Design the carriage that joins a moving work table to its guides and belt; 200 a year.

Datum: centre of the four guide blocks, on the rail seats; x is along the travel.
- Guide blocks: tops at z 13, centres at x ±22, y ±35, each with M3 threads 4 deep on 15 (x) by 20 mm.
- Belt anchor: top at z 31, y 10.5 to 18.5, M3 threads at x -9 and 13, y 14.5.
- Belt clamp screws at x -3 and 7, z 21.5, must be reachable from the -y side.
- It passes over an idler fork 18 wide and 24.6 high.
- Deck above: z 40 to 45, with a slot 24 wide.
- Saddle: flat underside at z 46, 5.5 mm holes at x ±21 and 4 mm pins at x ±9, all on y 0.
- Buffers meet the ends at x ±40, z 22, 29 mm off centre.
- A 3 mm switch pin points out of the -x end at y -25, z 21.

The belt pulls 120 N at peak. The table brings 120 N of weight and 7.5 N m of roll.

The carriage has to bridge a belt and still pass through a narrow slot. That makes it a wide bridge with a slim neck, milled from a 6061-T6 block.

The bridge is 80 x 104 mm and reaches from z 13 to 37, 3 mm under the deck. A tunnel 38 mm wide and open to z 31 clears fork, belt and anchor. Sixteen M3 screws go down into the guide blocks, with their heads sunk to z 30.

The neck is 60 x 20 mm, which leaves 2 mm to each side of the slot, and ends at z 46. It takes two M5 threads, 15 mm deep, and two pressed pins. The weak place is the 6 mm roof beside the neck. Roll and weight (7,500/70 + 60 N) act there on a 25 mm lever, which gives about 9 MPa.

Two 4.5 mm holes through the -y leg let a key reach the clamp screws.

CAD program (CadQuery, mm):

```python
"""Y carriage."""

from math import radians, tan
import cadquery as cq


def grid(xs, ys):
    return [(x, y) for x in xs for y in ys]


def corners(x, y):
    return grid((-x, x), (-y, y))


def shifted(points, x, y):
    return [(a + x, b + y) for a, b in points]


CLEARANCE = {3: 3.4, 4: 4.5, 5: 5.5, 6: 6.6}
COUNTERBORE = {3: 6.2, 4: 7.5, 5: 9.5, 6: 11}
DRILL_POINT = 118
LEAD_IN = 0.4
DOWEL_IN = 7
DOWEL_PRESS = 0.02
DECK_SLOT = (384, 24)  # length along the travel, and width
GUIDE_H, GUIDE_HOLES, GUIDE_SPAN = 13, corners(7.5, 10), 22
BELT_T = 1.3
PULLEY_R = 9.2
TARGET_D = 3
TARGET_IN = 5
RAIL_Y = 35
SWITCH_AT = (-25, 21)
CARRIAGE_L, CARRIAGE_W, CARRIAGE_TOP, CARRIAGE_FACE, CARRIAGE_SEAT = 80, 104, 37, 46, 30
TUNNEL_W, TUNNEL_TOP = 38, 31
GUIDES = corners(GUIDE_SPAN, RAIL_Y)
GUIDE_SCREWS = [p for at in GUIDES for p in shifted(GUIDE_HOLES, *at)]
ANCHOR_X = 2
ANCHOR_T = 8
ANCHOR_SEAT = 34
ANCHOR_Y = PULLEY_R + BELT_T
ANCHOR_SCREWS = grid((-11, 11), [ANCHOR_T / 2])
CLAMP_SCREWS = grid((-5, 5), [21.5])
NECK_SCREWS, NECK_DOWELS = grid((-21, 21), [0]), grid((-9, 9), [0])


def reamed(d, depth):
    """A fitted hole with a lead-in; a blind one is drilled on past the reamer."""
    pilot = round(d - 0.2, 1)
    tip = depth + 1 + pilot / 2 / tan(radians(DRILL_POINT / 2))
    return (
        cq.Workplane("XZ")
        .polyline([
            (0, 0),
            (d / 2 + LEAD_IN, 0),
            (d / 2, -LEAD_IN),
            (d / 2, -depth),
            (pilot / 2, -depth),
            (pilot / 2, -depth - 1),
            (0, -tip),
        ])
        .close()
        .revolve(360, (0, 0, 0), (0, 1, 0))
    )


top = cq.Workplane("XY", origin=(0, 0, CARRIAGE_TOP))
face = cq.Workplane("XY", origin=(0, 0, CARRIAGE_FACE))
side = cq.Workplane("XZ", origin=(0, -CARRIAGE_W / 2, 0))

# Stands on four guide blocks and bridges the belt.
carriage = (
    cq.Workplane("XY", origin=(0, 0, GUIDE_H))
    .box(CARRIAGE_L, CARRIAGE_W, CARRIAGE_TOP - GUIDE_H, centered=(True, True, False))
    .cut(
        cq.Workplane("XY", origin=(0, 0, GUIDE_H))
        .box(CARRIAGE_L, TUNNEL_W, TUNNEL_TOP - GUIDE_H, centered=(True, True, False))
    )
)

neck = (
    cq.Workplane("XY", origin=(0, 0, CARRIAGE_TOP))
    .box(60, DECK_SLOT[1] - 4, CARRIAGE_FACE - CARRIAGE_TOP, centered=(True, True, False))
    .edges("|Z")
    .fillet(3)
)

carriage = (
    carriage.union(neck)
    .copyWorkplane(top)
    .pushPoints(GUIDE_SCREWS)
    .cboreHole(CLEARANCE[3], COUNTERBORE[3], CARRIAGE_TOP - CARRIAGE_SEAT)
    .copyWorkplane(top)
    .pushPoints(shifted(ANCHOR_SCREWS, ANCHOR_X, ANCHOR_Y))
    .cboreHole(CLEARANCE[3], COUNTERBORE[3], CARRIAGE_TOP - ANCHOR_SEAT)
    .copyWorkplane(side)
    .pushPoints(shifted(CLAMP_SCREWS, ANCHOR_X, 0))
    .hole(4.5, (CARRIAGE_W - TUNNEL_W) / 2)  # key holes to the belt clamp
)

# For the pin that breaks a home switch's beam.
carriage = carriage.cut(
    reamed(TARGET_D - DOWEL_PRESS, TARGET_IN)
    .rotate((0, 0, 0), (0, 1, 0), -90)
    .translate((-CARRIAGE_L / 2, *SWITCH_AT))
)

carriage = carriage.copyWorkplane(face).pushPoints(NECK_SCREWS).hole(5)
for x, y in NECK_DOWELS:
    carriage = carriage.cut(reamed(4 - DOWEL_PRESS, DOWEL_IN).translate((x, y, CARRIAGE_FACE)))

result = carriage
```
